We need the fixed pin on which the middle gear of a small bevel differential turns. The differential links the two side frames of an indoor rover. Measure from the apex where the three gear axes meet, along the pin.

- Aluminium carrier wall: from 25 to 42 mm, with a 10 H7 bore and a 0.8 mm chamfer at the 25 mm face. About 6 mm is free behind it.
- Gear: 10 H7 bore, nose at 8.5 mm, back at 23 mm, with a 0.8 mm chamfer at the back. It rocks 15° each way in grease and must not drift either way.
- Room: nothing nearer the apex than 4 mm. Between gear and wall, 24 mm diameter is free.

When the rover lands on one tail wheel, the teeth push the gear sideways with 2.6 kN, 10.4 mm from the apex. The pin may not loosen. Five a year.

The pin is a cantilever, so the wall end decides the material. The wall grips it from 0.8 mm inside its chamfer, which makes the lever 15.4 mm: 2600 x 15.4 / 98 mm³ = 410 MPa on a 10 mm section. 42CrMo4 yields near 750; a free-cutting stainless steel would bend.

It is turned from bar. A 16 mm collar, 2 mm thick, fills the gap between wall and gear and sets the gear's place. Both its corners have a 0.8 mm radius, which the neighbours' chamfers clear, so there is no sharp notch at the peak stress.

The 9.99 mm spigot stops 0.5 mm short of the wall's rear face, so an M6 screw with a washer pulls the collar tight. Its thread ends before the loaded section, which stays solid. The journal is 9.95 mm for grease and 0.2 mm longer than the gear needs, so a large washer, 12 mm across, under an M4 screw keeps the gear on without clamping it; an ordinary 9 mm one would slip through the gear's bore. Both screws are set in thread lock, so that the rocking can't loosen them.

The model, in FreeCAD:

```python
"""Idler stud. z = 0 is the spigot's rear end, 41.5 mm from the apex; z runs toward the apex."""

import math
import FreeCAD as App
import Part
from FreeCAD import Vector

PITCH = {2: 0.4, 3: 0.5, 4: 0.7, 5: 0.8, 6: 1, 8: 1.25, 22: 1}
LEAD_IN = 0.3
SLIP = 0.01                        # comes off a shaft that is pushed into a bearing or a reamed hub
F6900_BORE = 10
Z = Vector(0, 0, 1)


def drill_size(d):
    """The drill that goes in first."""
    return round(d - PITCH[d], 1)


def drill_depth(d, depth):
    """To the end of the drill's full diameter: a blind tap needs three pitches more."""
    return depth + 3 * PITCH[d]


def tapped_hole(d, at, along, depth):
    core, deep = drill_size(d) / 2, drill_depth(d, depth)
    thread = Part.makeCylinder(d / 2, depth, at, along)
    drill = Part.makeCylinder(core, deep, at, along)
    tip = Part.makeCone(core, 0, core / math.tan(math.radians(59)), at + along * deep, along)
    return thread.multiFuse([drill, tip])


CARRIER_REAR = 42
MITRE_BACK = 23
MITRE_NOSE = 8.5
SHIM_T = 1
BUSH_FLANGE_T = 1
CARRIER_WINDOW = MITRE_BACK + SHIM_T + BUSH_FLANGE_T
STUD_SPIGOT_D, STUD_SPIGOT_L = 10, CARRIER_REAR - CARRIER_WINDOW - 0.5
STUD_ROOT_R = 0.8                  # at both sides of the idler stud's collar; chamfers in carrier and gear clear it
STUD_COLLAR_D = 16
STUD_COLLAR_T, STUD_JOURNAL_L = CARRIER_WINDOW - MITRE_BACK, MITRE_BACK - MITRE_NOSE + 0.2
STUD_L = STUD_SPIGOT_L + STUD_COLLAR_T + STUD_JOURNAL_L


def make_idler_stud():
    collar_top = STUD_SPIGOT_L + STUD_COLLAR_T
    spigot = Part.makeCylinder((STUD_SPIGOT_D - SLIP) / 2, STUD_SPIGOT_L)
    collar = Part.makeCylinder(STUD_COLLAR_D / 2, STUD_COLLAR_T, Z * STUD_SPIGOT_L)
    journal = Part.makeCylinder((F6900_BORE - 0.05) / 2, STUD_JOURNAL_L, Z * collar_top)
    stud = spigot.multiFuse([collar, journal]).removeSplitter()

    def circles_at(*heights):
        return [e for e in stud.Edges if isinstance(e.Curve, Part.Circle)
                and any(abs(e.CenterOfMass.z - z) < 1e-4 for z in heights)]

    # both ends are chamfered
    stud = stud.makeChamfer(LEAD_IN, circles_at(0, STUD_L))
    roots = [e for e in circles_at(STUD_SPIGOT_L, collar_top) if e.Curve.Radius < STUD_COLLAR_D / 2 - 1]
    stud = stud.makeFillet(STUD_ROOT_R, roots)

    stud = stud.cut(tapped_hole(6, Vector(0, 0, 0), Z, 9.5))
    return stud.cut(tapped_hole(4, Vector(0, 0, STUD_L), Z * -1, 8))


result = make_idler_stud()
Part.show(result)
```
